- Lifts one corner of an indoor toy drone; turns clockwise, seen from above.
- Datum: the shaft's top end, z up.
- Shaft: 1.96 mm with two flats 1.65 mm apart, free from z -6.5 (top of a gear) to 0. An M1 screw seats on its end; head 2.6 mm across, 0.8 mm high.
- Around it: guard ring, inner radius 36.3 mm, top at z -4.0. Below it: gear housing, top at z -5.0, reaching 11.2 mm from the axis; spokes, top at z -7.6.
- Hover lift 0.172 N at about 10,800 rpm, with no more than 1.5 mN m. Top speed 14,200 rpm.
- Children's fingers and curtains may get in the way.
- 200,000 a year.

A blade that meets a finger should bend and come back, so the propeller is PP, injection moulded with a gate at the hub. Its edges are left 0.5 mm thick and blunt for the same reason, at some cost in efficiency.

Three blades reach a radius of 34 mm, 2.3 mm inside the guard's inner radius. They are widest, about 11 mm, at 9.3 mm from the axis, and stand at some 23° there and 20° near the tip. Thickness falls from 1.2 mm at the hub to 0.7 mm at the tip. Whether they give 0.172 N for 1.5 mN m, and with the guard's rim 0.181 N for the same, has to be tested.

The guard does not yet shield the blades from the side: its top, at z -4.0, lies more than 1 mm below their ends, which pass at up to 51 m/s between z -2.8 and -0.1. The blades can't sink behind it: their ends are 2.6 mm high, and the 3.6 mm between the guard's top and the spokes would leave 1 mm in all for the gaps above and below. So the guard's designer is asked for a rim up to z 1.0, 5 mm higher than now and no nearer to the axis than 36.3 mm. In PP, 0.8 mm thick, the rim weighs some 0.9 g and adds 0.009 N to the hover lift, which makes 0.181 N. The propeller fits inside it unchanged, but isn't to be made before the guard has it. The model below holds the propeller alone.

The hub is 4.9 mm across. Its bore follows the shaft's flats with 0.04 mm of play, so it slips on by hand and cannot spin. A recess 3 mm across and 1 mm deep hides the screw's head, which seats on the shaft and holds the hub against the lift.

The model, in build123d:

```python
"""Propeller A. The shaft's top end, the datum, lies at z = 38.3 here."""

import math
from build123d import *

DRAFT = 1
SLOPE = math.tan(math.radians(DRAFT))
LEAD_IN = 0.3
GEAR_TOP = 31.8
SHAFT_D, SHAFT_TOP = 1.96, 38.3  # runs in 2 mm bushes; the propeller's screw seats on its end
FLATS = 1.65
HUB_D, HUB_TOP, HUB_WAIST_Z, HUB_RECESS_D = 4.9, 39.3, 36.4, 3
HUB_PLAY = 0.04  # it slips over the shaft's flats
BLADES, BLADE_EDGE = 3, 0.5
BLADE = (  # radius; leading and trailing edge across; their heights; thickness; camber
    (1.2, 1.7, -1.6, 38.3, 37.0, 1.2, 0.1),
    (3.2, 1.8, -2.4, 38.3, 36.5, 1.1, 0.15),
    (5.5, 1.9, -4.3, 38.3, 35.6, 1.0, 0.25),
    (9.3, 2.0, -8.2, 38.3, 33.9, 0.9, 0.4),
    (31.6, 2.8, -3.1, 37.9, 35.8, 0.8, 0.2),
    (32.9, 2.4, -2.7, 37.8, 36.0, 0.8, 0.15),
    (33.7, 1.6, -1.9, 37.5, 36.3, 0.8, 0.1),
    (34, 0.6, -0.9, 37.2, 36.7, 0.7, 0.05),
)
LOW = (Align.CENTER, Align.CENTER, Align.MIN)


def up(z):
    return Plane.XY.offset(z)


def turned(*profile):
    """A solid of revolution about z, from (radius, height) points."""
    with BuildPart() as solid:
        with BuildSketch(Plane.XZ):
            Polygon(*profile, align=None)
        revolve(axis=Axis.Z)
    return solid.part


def flatted(more):
    """The section of the rotor shaft between its flats, larger by more."""
    with BuildSketch() as section:
        Circle((SHAFT_D + more) / 2)
        Rectangle(2 * SHAFT_D, FLATS + more, mode=Mode.INTERSECT)
    return section.sketch


def blade(hand):
    """One blade along +x; its leading edge lies toward hand * y."""
    with BuildPart() as solid:
        for r, lead, trail, lead_z, trail_z, thick, camber in BLADE:
            middle, edge = (lead_z + trail_z) / 2 + camber, BLADE_EDGE / 2
            with BuildSketch(Plane.YZ.offset(r)):
                with BuildLine():
                    for side in (-1, 1):
                        Spline((hand * lead, lead_z + side * edge), (hand * (lead + trail) / 2, middle + side * thick / 2), (hand * trail, trail_z + side * edge))
                    for y, z in ((lead, lead_z), (trail, trail_z)):
                        Line((hand * y, z - edge), (hand * y, z + edge))
                make_face()
        loft(ruled=True)
    return solid.part


hand = -1

with BuildPart() as prop:
    add(turned((0, GEAR_TOP), (HUB_D / 2 - (HUB_WAIST_Z - GEAR_TOP) * SLOPE, GEAR_TOP), (HUB_D / 2, HUB_WAIST_Z), (HUB_D / 2, HUB_TOP), (0, HUB_TOP)))
    fillet(prop.edges().group_by(Axis.Z)[-1], 0.3)
    with PolarLocations(0, BLADES):
        add(blade(hand))
    with BuildSketch(up(GEAR_TOP)):
        add(flatted(HUB_PLAY))
    extrude(amount=SHAFT_TOP - GEAR_TOP, mode=Mode.SUBTRACT)
    with Locations(up(GEAR_TOP)):
        Cone(SHAFT_D / 2 + LEAD_IN, 0, SHAFT_D / 2 + LEAD_IN, align=LOW, mode=Mode.SUBTRACT)
    with Locations(up(SHAFT_TOP)):
        Cylinder(HUB_RECESS_D / 2, HUB_TOP - SHAFT_TOP, align=LOW, mode=Mode.SUBTRACT)

result = prop.part
```
